Water jets and dust must be kept out of the joint between a motor's flat rear face and the die-cast cap over its encoder, 4,000 times a year. About the shaft's axis, the cap's rim is 40.6 mm in outer radius with lugs out to 40.6 mm across and 26.6 mm up and down, and a neck 54 mm wide that rises to 50 mm; its opening has a 36.4 mm radius and a 47 mm wide bay up to 46.5 mm. A 72 mm pilot on the rear face enters the cap, four M3 screws pass at (±35.5, ±22), and the faces close to 0.8 mm.

A flat joint with an odd outline suits a sheet gasket, cut from nitrile rubber on a steel-rule die.

It is 1 mm thick, so a gap of 0.8 mm squeezes it by a fifth. Its outline follows the cap's rim, with the same opening, so the whole rim seals: 4.2 mm wide round the circle and about 3.5 mm at the neck. The opening passes the pilot with 0.4 mm a side.

The screws go through the lugs in 3.4 mm holes. These lie outside the sealing circle with about 3.7 mm of rubber between hole and opening, and at least 2.9 mm to the outer edge, which keeps water in the joint away from the screws. Their threads go through the motor's rear wall, so sealing washers under the heads must close that way in.

The model, in CadQuery:

```python
"""Cap gasket."""

import math
import cadquery as cq

REAR_AT = 127
END_AT = 169
METRIC = {2.5: (0.45, 2.9, 4.5, 2), 3: (0.5, 3.4, 5.5, 2.5), 4: (0.7, 4.5, 7, 3), 5: (0.8, 5.5, 8.5, 4), 8: (1.25, 9, 13, 6), 12: (1.75, 13.5, 18, 10)}
CAP_PILOT_D = 72
GASKET_T, GASKET_GAP = 1, 0.8
CAP_R = 40
CAP_LUG_H = 26
CAP_NECK_W = 53
CAP_TOP = 50
CAP_DRAFT = 0.8
CAP_L = END_AT - REAR_AT - GASKET_GAP
CAP_WALL = 3.5
CAP_ROOF = 4
CAP_PLAY = 0.4
CAP_SCREWS = [(x, y) for x in (-35.5, 35.5) for y in (-22, 22)]


def lean(length, angle):
    return length * math.tan(math.radians(angle))


def cap_outline(grow, top, thickness):
    """Round below, with four lugs and a neck up to top."""
    radius = CAP_R + grow
    lugs = cq.Workplane("XY").rect(2 * radius, 2 * (CAP_LUG_H + grow)).extrude(thickness)
    neck = cq.Workplane("XY").center(0, top / 2).rect(CAP_NECK_W + 2 * grow, top).extrude(thickness)
    return (
        cq.Workplane("XY")
        .circle(radius)
        .extrude(thickness)
        .cut(lugs)
        .union(lugs.edges("|Z").fillet(2 + grow))
        .union(neck)
        .edges("|Z")
        .filter(lambda e: abs(e.Center().y - top) < 0.01)
        .fillet(2.5 + grow)
        .edges("|Z")
        .filter(lambda e: abs(math.hypot(e.Center().x, e.Center().y) - radius) < 0.01)
        .fillet(4 - grow)
    )


def cap_room(thickness):
    radius = CAP_PILOT_D / 2 + CAP_PLAY
    height = CAP_TOP - CAP_ROOF + 0.5
    neck = (
        cq.Workplane("XY")
        .center(0, height / 2)
        .rect(CAP_NECK_W - 2 * CAP_WALL + 1, height)
        .extrude(thickness)
    )
    return (
        cq.Workplane("XY")
        .circle(radius)
        .extrude(thickness)
        .union(neck)
        .edges("|Z")
        .filter(lambda e: e.Center().y > 1)
        .fillet(3)
    )


CAP_GROW = lean(CAP_L, CAP_DRAFT)

gasket = (
    cap_outline(CAP_GROW, CAP_TOP, GASKET_T)
    .cut(cap_room(GASKET_T))
    .faces(">Z")
    .workplane(origin=(0, 0, 0))
    .pushPoints(CAP_SCREWS)
    .hole(METRIC[3][1])
)

result = gasket
```
